Job: join a push rod to the two side plates of its clevis, inside a pallet truck's fork.

Use the clevis pin's axis as datum and measure back along the rod. The rod ends in an M20 x 1.5 thread, whose tip is 37 mm behind the pin and whose root is 98 mm behind it. A lock nut, 14 thick, must fit on that thread behind your part, with a few millimetres left for adjustment. The side plates are 12 mm thick and 24 high, with inner faces 55 mm apart, and reach back 75 mm. Keep 25 mm round the pin free.

The rod pushes with 29 kN at every lift. As the linkage swings, the fork's top plate comes within 15 mm of the rod's axis. Below the axis 30 mm are free.

Two per truck, 300 trucks a year.

The block is a short beam: the rod pushes on its middle, and the side plates hold its ends. I saw it from S355 flat bar, 55 mm long to fill the gap, weld the side plates on and tap the thread last, so that welding can't close it.

Along the rod it is 50 mm deep, from 30 to 80 mm behind the pin. That gives 43 mm of thread, and leaves 18 mm behind it for the nut and 4 mm of adjustment.

Only 14 mm fit above the axis, so 21 mm lie below it, 35 in all. The thread takes 20 of these and leaves 15. With the lever taken to the middle of each side plate, bending is at most 14.5 kN × 33.5 mm/(15 × 50²/6) = 78 MPa. A block 28 mm high, even about the axis, would leave 8 mm beside the thread and see almost twice that.

CAD program (FreeCAD, mm):

```python
"""Clevis block. x across, y down from the rod's axis, z along the rod toward the clevis pin; z = 0 is the rear face, 80 mm behind the pin."""

import FreeCAD as App
import Part
from FreeCAD import Vector

CLEVIS_T = 12
CLEVIS_BLOCK = (35, 50, 14)
ARM_X = (41, 57)
CAST_PLAY = 1.5
CLEVIS_X = ARM_X[0] - CAST_PLAY - CLEVIS_T

high, long, above = CLEVIS_BLOCK
bridge = Part.makeBox(2 * CLEVIS_X, high, long, Vector(-CLEVIS_X, -above, 0))
bridge = bridge.cut(Part.makeCylinder(20 / 2, long))  # M20 x 1.5

result = bridge
Part.show(result)
```
